- Fits the lower end of a walker's front leg and takes the caster.
- Leg: aluminium tube, 42.4 mm outside and 37.2 mm inside; its sawn end is the datum.
- Caster: M12 stem 22 mm long, with a bearing flange 42 mm across that must sit 4 mm below the datum.
- A handrail tube, 35 mm outside, slides inside the leg. It must come to rest here, 28 mm above the datum, if its clamps are opened.
- Loads: about 350 N upward from the caster, and 160 N sideways at the floor, 128 mm below the caster's flange.
- Never removed in service; casters are replaced. 40 a year.

Thread, flange and spigot all share one axis, so this is a plain turned part. I choose 6061 so that it can be welded into the aluminium leg and coated with it.

A 4 mm flange, as wide as the tube, closes the end and gives the caster's flange a full seat. That seat matters more than the thread: a sideways kick of 160 N at the floor makes 160 × 0.128 = 20 N m, which the broad face takes before the stem bends.

The spigot is 36.9 mm across, 0.15 mm clear all round, and 28 mm long. That length lines it up in the tube, and its top is exactly where the handrail has to stop, so no separate stop is needed. The M12 thread runs right through the 32 mm, and the stem engages 21 mm of it, nearly two diameters, which suits aluminium. The bore's mouth at the caster is chamfered 1 mm.

CAD program (CadQuery, mm):

```python
"""Leg plug."""

import cadquery as cq

LEAD_IN = 0.5
LEG_D = 42.4
LEG_WALL = 2.6
LEG_PLUG = (4, 28)

LEG_PLUG_R = LEG_D / 2 - LEG_WALL - 0.15
LEG_PLUG_PROFILE = [(7, -LEG_PLUG[0]), (LEG_D / 2 - LEAD_IN, -LEG_PLUG[0]), (LEG_D / 2, LEAD_IN - LEG_PLUG[0]), (LEG_D / 2, 0), (LEG_PLUG_R, 0), (LEG_PLUG_R, LEG_PLUG[1] - 1),
                    (LEG_PLUG_R - 1, LEG_PLUG[1]), (6, LEG_PLUG[1]), (6, 1 - LEG_PLUG[0])]


def turned_part(profile):
    return cq.Workplane("XZ").polyline(profile).close().revolve(360, (0, 0), (0, 1))


def make_leg_plug():
    """Takes the caster's M12 stem, and is the handrail's lower stop."""
    return turned_part(LEG_PLUG_PROFILE)


result = make_leg_plug()
```
